The frame inside a surge protector's plug holds a varistor, 32 x 32 x 4.4 mm with a 0.6 mm electrode on each face, to be potted, and keeps it apart from a thermal disconnector with a shutter that slides 10.5 mm. From the plug's underside and middle, 7 x 1 mm copper blades at (11.4, -1) and (-11.4, 1) reach 8 mm down. The base has a kerb round them, 34.2 x 11.8 mm, 1 thick, in a pan 37.2 x 15.1 mm and 1 deep; it rises 4.1 mm from the pan's floor, to 3.1 mm above the plug's underside. A 2.4 mm pin enters at (1.7, -3.1). A 3.5 mm square hole at (2.6, 3) is there to stop reversed plugs. The surrounding cap is 37.6 x 15.5 mm inside, with windows at x = ±16.9, 3.4 to 5.7 high. A soldered lug, 6 x 13.6 mm at its base, must pass from varistor to disconnector at x = -9.6, 27 high.

Heat from the varistor and a possible arc point to glass-filled PBT V0. It is moulded over both blades, which fixes them and seals the tray round them against the resin.

A 1 mm wall down the middle separates two open boxes: the varistor's tray behind and the disconnector's chamber in front, each 6.75 mm deep. Electrodes and disc take 5.6 mm, so there is room to cover them with resin below the rim. The lug passes a 6.4 x 14 mm window in the wall, which leaves a gap of 0.2 mm round it. A bead of adhesive round the lug must close this gap before potting, or resin can run into the disconnector and keep it from opening.

The sole is hollow to 3.2 mm and goes over the kerb, so a surface path from a blade must climb it. Sleeves 1 mm thick surround the blades there.

Turned round, the blades would fit. So a 3 mm square key reaches 11.5 mm down, 3.5 mm past the blade tips, and strikes the base first. Inside corners of tray and chamber have R0.5. Barbs near the foot snap into the cap's windows.

The part in FreeCAD (millimetres):

```python
"""Carrier. Moulded over both blades, which holds them and seals the tray round them."""

import math

import FreeCAD as App
import Part
from FreeCAD import Vector

DRAFT = 0.5
PLAY = 0.1
CARRIER_R = 0.5
CLOSE_R = 0.3
KERB_X = 17.1
KERB_Y = 5.9
KERB_H = 3.1
PAN_H = 1
WEB_Y = 0.5  # half of the carrier's wall; a blade lies on each side of it
BLADE_X, BLADE_W, BLADE_T, BLADE_L, BLADE_TIP = 11.4, 7, 1, 8, 1
BLADE_Y = WEB_Y + BLADE_T / 2
PIN_X = 1.7
PIN_Y = -3.1
PIN_D = 2.4
CAP_X = 19.8
CAP_Y = 8.75
CAP_H = 43.8
CAP_WALL = 1
ROOF_Z = 41.3
LEAD_IN = 0.6
CAP_SNAP_X, CAP_SNAP_W, CAP_SNAP_Z = 16.9, 3.6, (3.4, 5.7)
CARRIER_X, CARRIER_Y, CARRIER_H, RIM, SOLE_T, HOLLOW_H = 18.3, 7.25, 39.8, 1, 1.2, KERB_H + PLAY
TRAY_X, TRAY_Z, BARB_X = CARRIER_X - RIM, (HOLLOW_H + RIM + 0.1, CARRIER_H - RIM), 15.3
KEY_X, KEY_Y, KEY_W, KEY_L = 2.6, 3, 3, 11.5
VARISTOR = 32
VARISTOR_T = 4.4
VARISTOR_Z = 22.1
PLATE_T = 0.6
REAR_Y, TAIL_X = WEB_Y + PLATE_T + VARISTOR_T, (-BLADE_X - BLADE_W / 2, -BLADE_X + BLADE_W / 2)
REAR_Z = TRAY_Z[0] + BLADE_T / 2 - 0.1
REAR_LINE = [(BLADE_Y, -BLADE_L), (BLADE_Y, REAR_Z), (REAR_Y, REAR_Z)]
LUG_X, LUG_Z, LUG_W, LUG_H = -9.6, 27, 4.4, 0.8
STRIP_W = 12
POST_X, POST_H, SLEEVE_T, ANCHOR_D = (BLADE_X, BLADE_X + BLADE_W / 2), LUG_Z + STRIP_W / 2, 1, 1.5
SHOULDER, ANCHOR = TRAY_Z[0] - RIM, (BLADE_X, 1)
BLADE = [(BLADE_X - BLADE_W / 2, SHOULDER), (BLADE_X - BLADE_W / 2, BLADE_TIP - BLADE_L), (BLADE_X - BLADE_W / 2 + BLADE_TIP, -BLADE_L), (POST_X[1] - BLADE_TIP, -BLADE_L),
         (POST_X[1], BLADE_TIP - BLADE_L), (POST_X[1], POST_H), (POST_X[0], POST_H), (POST_X[0], SHOULDER)]
FOOT_X = LUG_X + LUG_W / 2 + 0.2
SHUTTER_X = (FOOT_X + 0.4, 10.2)
SHUTTER_TRAVEL = TRAY_X + SHUTTER_X[0]
STEM_X = 7.5
STEM_Y = -2.2
TRIP_SPRING_X = -4
TRIP_SPRING_Z = 12
TRIP_SPRING_D = 4.6
TRIP_SPRING_L = POST_X[0] - SLEEVE_T - TRIP_SPRING_X


def rect(u0, u1, v0, v1, grow=0):
    """The corners of a rectangle, by its edges, each moved outward by grow."""
    u0, u1, v0, v1 = u0 - grow, u1 + grow, v0 - grow, v1 + grow
    return [(u0, v0), (u1, v0), (u1, v1), (u0, v1)]


def mirrored(half):
    """A whole outline from the points of its right half."""
    return half + [(-u, v) for u, v in reversed(half)]


def at_y(points, y):
    """A closed outline in the x-z plane at y."""
    return Part.makePolygon([Vector(u, y, v) for u, v in points + points[:1]])


def at_z(points, z):
    """A closed outline in the x-y plane at z."""
    return Part.makePolygon([Vector(u, v, z) for u, v in points + points[:1]])


def block(x0, x1, y0, y1, z0, z1):
    """A box, by its faces."""
    return Part.makeBox(x1 - x0, y1 - y0, z1 - z0, Vector(x0, y0, z0))


def spread(length):
    """How far the draft moves a wall over this length."""
    return length * math.tan(math.radians(DRAFT))


def loft(*outlines):
    """A solid with straight walls from outline to outline."""
    return Part.makeLoft(list(outlines), True, True)


def make_tray(side=1):
    """The carrier's room for the varistor; on the other side (-1), for the disconnector. The lower corners back the barbs."""
    def outline(grow):
        return mirrored([(BARB_X + grow, TRAY_Z[0] - grow), (BARB_X + grow, CAP_SNAP_Z[1] - grow),
                         (TRAY_X + grow, CAP_SNAP_Z[1] - grow), (TRAY_X + grow, TRAY_Z[1] + grow)])

    tray = loft(at_y(outline(0), side * WEB_Y), at_y(outline(spread(CARRIER_Y - WEB_Y)), side * CARRIER_Y))
    corners = []
    for edge in tray.Edges:
        c = edge.CenterOfMass
        mouth = abs(c.y) > CARRIER_Y - 0.01
        step = abs(abs(c.x) - BARB_X) < 0.1 and abs(c.z - CAP_SNAP_Z[1]) < 0.1
        if not mouth and not step:
            corners.append(edge)
    return tray.makeFillet(CARRIER_R, corners)


def make_sole_hollow():
    """The carrier's hollow underside, which goes over the housing's kerb into its pan; the blades' sleeves and the key stand in it."""
    grow = spread(PAN_H + HOLLOW_H)
    room = (-KERB_X - 0.3, KERB_X + 0.3, -KERB_Y - 0.3, KERB_Y + 0.3)
    hollow = loft(at_z(rect(*room), -PAN_H), at_z(rect(*room, -grow), HOLLOW_H))
    sleeves = []
    for x, y in ((BLADE_X, -BLADE_Y), (-BLADE_X, BLADE_Y)):
        u, v = BLADE_W / 2 + SLEEVE_T, BLADE_T / 2 + SLEEVE_T
        sleeve = (x - u, x + u, y - v, y + v)
        sleeves.append(loft(at_z(rect(*sleeve), -PAN_H), at_z(rect(*sleeve, grow), HOLLOW_H)))
    hollow = hollow.cut(sleeves)
    # The whole ceiling's border, and the upright corners of the outer wall
    corners = [e for e in hollow.Edges
               if e.CenterOfMass.z > HOLLOW_H - 0.01
               or (e.CenterOfMass.z > 0.01 - PAN_H and abs(e.CenterOfMass.y) > KERB_Y)]
    hollow = hollow.makeFillet(CLOSE_R, corners)
    pin = Part.makeCone(PIN_D / 2 + 0.6, PIN_D / 2 + 0.25, TRAY_Z[0] - HOLLOW_H + 0.1, Vector(PIN_X, PIN_Y, HOLLOW_H))
    return hollow.fuse(pin)


def body_outline(y):
    """The drafted body's outline at y, with its upper corners rounded."""
    d = spread(abs(y))
    x, low, high, r = CARRIER_X - d, 0.5 + d, CARRIER_H - d, CARRIER_R + RIM - d
    k = r * (1 - math.sqrt(0.5))

    def p(u, v):
        return Vector(u, y, v)

    return Part.Wire([
        Part.LineSegment(p(-x, low), p(x, low)).toShape(),
        Part.LineSegment(p(x, low), p(x, high - r)).toShape(),
        Part.Arc(p(x, high - r), p(x - k, high - k), p(x - r, high)).toShape(),
        Part.LineSegment(p(x - r, high), p(r - x, high)).toShape(),
        Part.Arc(p(r - x, high), p(k - x, high - k), p(-x, high - r)).toShape(),
        Part.LineSegment(p(-x, high - r), p(-x, low)).toShape(),
    ])


def make_carrier_body():
    """A wall with the varistor's tray behind it and the disconnector's chamber in front."""
    seat = TRIP_SPRING_X + TRIP_SPRING_L
    carrier = loft(body_outline(0), body_outline(CARRIER_Y)).fuse(loft(body_outline(0), body_outline(-CARRIER_Y)))
    sole_x, sole_y = CAP_X - CAP_WALL - 0.15, CAP_Y - CAP_WALL - PLAY
    carrier = carrier.multiFuse([
        block(-sole_x, sole_x, -sole_y, sole_y, 0, SOLE_T),
        block(-CARRIER_X, CARRIER_X, -CARRIER_Y, CARRIER_Y, PLAY - PAN_H, 0),
    ]).removeSplitter()
    for pocket in (make_tray(), make_tray(-1), make_sole_hollow()):
        carrier = carrier.cut(pocket)

    # The flag's stem passes the top rim well behind the lug; a pad on the rim takes the push from the cap's roof
    stem = (STEM_X - SHUTTER_TRAVEL - 0.4, SHUTTER_X[1] + 0.4, TRAY_Z[1] - 1, CAP_H)
    carrier = carrier.cut(loft(at_y(rect(*stem), STEM_Y + 0.2),
                               at_y(rect(*stem, spread(CARRIER_Y)), STEM_Y + 0.2 - CARRIER_Y)))
    pad = block(0, TRAY_X, -1, 1, CARRIER_H - 0.5, ROOF_Z - PLAY)

    # Sleeves over the line blade's post and the rear blade's bend, where the varistor rests; the spring's seat, and the lug's window
    post_sleeve = block(seat, POST_X[1] + SLEEVE_T, -WEB_Y - BLADE_T - SLEEVE_T, -WEB_Y,
                        HOLLOW_H + 0.3, POST_H - STRIP_W - 0.5)
    rear_sleeve = block(-BARB_X - 0.5, TAIL_X[1] + SLEEVE_T, WEB_Y, WEB_Y + 2 * BLADE_T,
                        HOLLOW_H + 0.3, VARISTOR_Z - VARISTOR / 2)
    rest = (seat, seat + 1.2, TRIP_SPRING_Z - TRIP_SPRING_D / 2 - 1, TRIP_SPRING_Z + TRIP_SPRING_D / 2 + 1)
    spring_seat = loft(at_y(rect(*rest), -WEB_Y), at_y(rect(*rest, -spread(CARRIER_Y - WEB_Y)), -CARRIER_Y))
    carrier = carrier.multiFuse([pad, post_sleeve, rear_sleeve, spring_seat]).removeSplitter()
    u, v = LUG_W / 2 + LUG_H + 0.2, STRIP_W / 2 + LUG_H + 0.2
    window = block(LUG_X - u, LUG_X + u, -WEB_Y, WEB_Y, LUG_Z - v, LUG_Z + v)
    window = window.makeFillet(1, [e for e in window.Edges if abs(e.CenterOfMass.y) < 0.01])
    carrier = carrier.cut(window)

    # The coding key, with its lead-in
    key = (KEY_X - KEY_W / 2, KEY_X + KEY_W / 2, KEY_Y - KEY_W / 2, KEY_Y + KEY_W / 2)
    key = loft(at_z(rect(*key), HOLLOW_H), at_z(rect(*key, -spread(KEY_L + HOLLOW_H)), -KEY_L))
    key = key.makeChamfer(LEAD_IN + 0.2, [e for e in key.Edges if e.CenterOfMass.z < 0.01 - KEY_L])

    # Barbs for the cap's windows
    low, high = CAP_SNAP_Z[0] + PLAY, CAP_SNAP_Z[1] - PLAY
    barb = [(CARRIER_Y - 0.5, low), (CAP_Y - 0.4, low), (CAP_Y - 0.4, low + 0.6), (CARRIER_Y, high), (CARRIER_Y - 0.5, high)]
    half = CAP_SNAP_W / 2 - 0.5
    barbs = []
    for x in (-CAP_SNAP_X + 0.1, CAP_SNAP_X - 0.1):
        for side in (1, -1):
            wire = Part.makePolygon([Vector(x - half, side * y, z) for y, z in barb + barb[:1]])
            barbs.append(Part.Face(wire).extrude(Vector(2 * half, 0, 0)))
    return carrier.multiFuse([key] + barbs).removeSplitter()


def make_blade():
    """The line blade: a tongue, a hole that anchors it in the carrier, and a post for the strip."""
    blade = Part.Face(at_y(BLADE, -WEB_Y)).extrude(Vector(0, -BLADE_T, 0))
    anchor = Part.makeCylinder(ANCHOR_D / 2, BLADE_T + 2, Vector(ANCHOR[0], 1 - WEB_Y, ANCHOR[1]), Vector(0, -1, 0))
    return blade.cut(anchor)


def make_rear_blade():
    """The star point's blade, whose foot reaches under the varistor to the rear electrode."""
    (y, tip), (_, z), (end, _) = REAR_LINE
    t = BLADE_T / 2
    inner, outer = BLADE_T, 2 * BLADE_T  # radii of the bend
    cy, cz = y + t + inner, z - t - inner
    k = math.sqrt(0.5)

    def p(v, w):
        return Vector(TAIL_X[0], v, w)

    edge = Part.Wire([
        Part.LineSegment(p(y - t, tip), p(y - t, cz)).toShape(),
        Part.Arc(p(y - t, cz), p(cy - outer * k, cz + outer * k), p(cy, z + t)).toShape(),
        Part.LineSegment(p(cy, z + t), p(end, z + t)).toShape(),
        Part.LineSegment(p(end, z + t), p(end, z - t)).toShape(),
        Part.LineSegment(p(end, z - t), p(cy, z - t)).toShape(),
        Part.Arc(p(cy, z - t), p(cy - inner * k, cz + inner * k), p(y + t, cz)).toShape(),
        Part.LineSegment(p(y + t, cz), p(y + t, tip)).toShape(),
        Part.LineSegment(p(y + t, tip), p(y - t, tip)).toShape(),
    ])
    blade = Part.Face(edge).extrude(Vector(BLADE_W, 0, 0))
    tips = [e for e in blade.Edges
            if e.CenterOfMass.z < tip + 0.01 and abs(e.CenterOfMass.x + BLADE_X) > BLADE_W / 2 - 0.01]
    return blade.makeChamfer(BLADE_TIP, tips)


carrier = make_carrier_body()
carrier = carrier.cut(make_blade()).cut(make_rear_blade())

result = carrier.removeSplitter()
Part.show(result)
```
